A swinghandle's lever turns the door's cam through this part, with up to 10.5 Nm by hand, and no water may pass along it into the cabinet. From its axis and the door's outer face (z out, y up), it runs in a 14 mm zinc bore from z -7.5 to the pocket floor at z 3.7; in front, the lever's lugs stand 16.2 mm apart on a 5 mm pin at y 3, z 14, its heel comes to rest at z 9.4 beyond y 8.3, and a 6.4 mm spring stands at y -7.5 from z 7.3. Behind the bore sit a stop washer, 7 mm thick with a bore 11.15 mm across two flats, and from z -18.7 a 4 mm cam with an 8 mm square hole, under a washer and M8 nut; 20,000 are made a year.

A part with a head, a square and a thread is in effect a special bolt. It is cold headed from 23MnB4 with its thread rolled, then turned, milled, hardened to class 8.8 and zinc plated.

If the cam jams, the 8 mm square carries the whole torque: 10,500 / (0.208 × 8³) = 99 MPa. The square is 3.8 mm long, so the nut clamps a 4 mm cam and not the shoulder.

The journal is 13.88 mm, since quenching and plating need some play in the bore. Its groove, 11.5 mm in diameter, takes an 11 × 1.5 mm O-ring, squeezed about 17%. Two flats 11 mm apart drive the stop washer, and a retaining clip sits in a groove behind it.

The 28 mm head bears on the pocket floor. Its fork is 15.5 mm wide, with a 7 mm slot that clears the spring and a land at z 9.4 for the heel.

The part in CadQuery (millimetres):

```python
"""Shaft."""

import cadquery as cq

FLOOR_Z = 3.7
BOSS_Z = -7.5
BORE = 14
EYE_R = 4.6
PIVOT_Y = 3
PIVOT_Z = 14
SPRING_Y = -7.5
SPRING_FOOT = 7.3
THREAD, SQUARE, SQUARE_D, SQUARE_Z, WASHER_Z, END_Z = 8, 8, 11, -18.7, -22.5, -35
SHANK_D, SHANK_L = 7.2, 1.3  # the thread is rolled, with no relief
JOURNAL, HEAD_D, HEAD_Z = BORE - 0.12, 28, 18.5  # the play allows for quenching and plating
FORK_W, FORK_Z, FORK_END, BEVEL, SLOT_W, SPRING_SEAT, FORK_HOLE = 15.5, 9, 8.3, 5, 7, 6.8, 5.1
LAND_Z = PIVOT_Z - EYE_R  # floor of the slot, and the land that the lever's heel meets
FLATS = 11
STOP_T = 7
SEAL_Z, SEAL_D, SEAL_W = 0.5, 11.5, 2  # groove for an O-ring 11 x 1.5
CLIP_Z, CLIP_D, CLIP_W = BOSS_Z - STOP_T - 0.3, 12, 1.5  # groove for a DIN 6799 clip

steps = [(0, END_Z), (THREAD - 1.6, END_Z), (THREAD, END_Z + 0.8), (THREAD, WASHER_Z - SHANK_L), (SHANK_D, WASHER_Z - SHANK_L), (SHANK_D, WASHER_Z),
         (SQUARE_D, WASHER_Z), (SQUARE_D, SQUARE_Z), (JOURNAL - 1, SQUARE_Z), (JOURNAL, SQUARE_Z + 0.5), (JOURNAL, FLOOR_Z),
         (HEAD_D, FLOOR_Z), (HEAD_D, HEAD_Z), (0, HEAD_Z)]
shaft = cq.Workplane("XZ").polyline([(d / 2, z) for d, z in steps]).close().revolve(360, (0, 0, 0), (0, 1, 0))

for d, z, width in ((CLIP_D, CLIP_Z, CLIP_W), (SEAL_D, SEAL_Z, SEAL_W)):
    shaft = shaft.cut(cq.Workplane("XY", origin=(0, 0, z - width)).circle(BORE).circle(d / 2).extrude(width))

# square for the cam, and two flats on the journal for the stop washer
square = cq.Workplane("XY", origin=(0, 0, WASHER_Z)).circle(BORE).rect(SQUARE, SQUARE).extrude(SQUARE_Z - WASHER_Z)
flats = (
    cq.Workplane("XY", origin=(0, 0, SQUARE_Z))
    .rarray(FLATS + BORE, 1, 2, 1)
    .rect(BORE, BORE)
    .extrude(BOSS_Z - SQUARE_Z)
)
shaft = shaft.cut(square).cut(flats)

# fork: cheeks, slot and end
cheeks = (
    cq.Workplane("XY", origin=(0, 0, FORK_Z))
    .rarray(FORK_W + HEAD_D, 1, 2, 1)
    .rect(HEAD_D, HEAD_D)
    .extrude(HEAD_Z)
)
slot = cq.Workplane("XY", origin=(0, 0, LAND_Z)).rect(SLOT_W, 2 * HEAD_D).extrude(HEAD_Z)
end = cq.Workplane("XY", origin=(0, FORK_END + HEAD_D / 2, LAND_Z)).rect(HEAD_D, HEAD_D).extrude(HEAD_Z)
shaft = shaft.cut(cheeks).cut(slot).cut(end)

# spring seat and pivot hole
spring_seat = cq.Workplane("XY", origin=(0, SPRING_Y, SPRING_FOOT)).circle(SPRING_SEAT / 2).extrude(HEAD_Z)
pivot = cq.Workplane("YZ", origin=(0, PIVOT_Y, PIVOT_Z)).circle(FORK_HOLE / 2).extrude(HEAD_D / 2, both=True)
shaft = shaft.cut(spring_seat).cut(pivot)

# bevel across the top of the fork
bevel = (
    cq.Workplane(cq.Plane(origin=(0, PIVOT_Y, PIVOT_Z), xDir=(1, 0, 0), normal=(0, 1, 1)))
    .workplane(offset=BEVEL)
    .rect(2 * HEAD_D, 2 * HEAD_D)
    .extrude(HEAD_D)
)

result = shaft.cut(bevel)
```
